Over the robot's deck, just behind its camera head, stands a hoop that takes the weight in a roll-over and when someone grabs the robot.

Datum: the deck's top face, midway between the hoop's two feet. The feet pass 6.8 mm holes at y ±89 in the 3 mm deck, with 17 mm free below it. The head turns about an upright axis 30 mm ahead of the hoop, sweeping a 65 mm radius, and the camera reaches 93 mm above the deck. Nothing may stand higher than 130 mm.

Three 6.35 mm rods join the hoop's top from behind, level with it: one in the middle, and two slanting ones centred 43 mm to each side with joints 8.3 mm wide.

The load is 190 N, up or down, at the middle of the top. It lives outdoors and is handled constantly. 60 a year.

The hoop must be strong, slim enough to see past, and pleasant in a bare hand. I bend it from 6.35 mm 304 rod, which welds to the other rods and needs no paint.

The top's centre line is 101 mm above the deck, so its underside clears the camera by about 5 mm. Four 45° bends of 10 mm radius, all in one plane, make sloped shoulders. The straight top runs 51 mm to each side, and the slanting rods' joints end at 47 mm, so every weld sits on straight rod.

The feet reach 15 mm below the deck's top face. They are threaded 1/4-20 for nuts on both faces of the deck.

Reckoned as a square portal 178 wide and 95 high, the middle sees 5.1 N m, or about 200 MPa. That is close to soft 304's yield, so the cage needs a proof load. The thread roots are the weak point for sideways blows.

The part in CadQuery (millimetres):

```python
"""Cage hoop.

The origin is the middle of the top's centre line, 101 mm above the deck's top face.
CAGE_Z and FOOT_Z are heights from the floor, where the deck's top face is at 130.
"""

import cadquery as cq

ROD_D = 6.35
ROD_BEND_R = 10
CAGE_Z = 231
HOOP_Y = 89
HOOP_CORNER = 34
FOOT_Z = 115


def mirrored(half):
    """A path that is symmetric about the upright axis, from its first half."""
    return [*half, *[(-u, v) for u, v in reversed(half)]]


HOOP_PATH = mirrored([(-HOOP_Y, FOOT_Z - CAGE_Z), (-HOOP_Y, -HOOP_CORNER), (HOOP_CORNER - HOOP_Y, 0)])

path = cq.Wire.makePolygon([(0, y, z) for y, z in HOOP_PATH]).fillet(ROD_BEND_R)

hoop = (
    cq.Workplane("XY", origin=(0, -HOOP_Y, FOOT_Z - CAGE_Z))
    .circle(ROD_D / 2)
    .sweep(path)
)

result = hoop
```
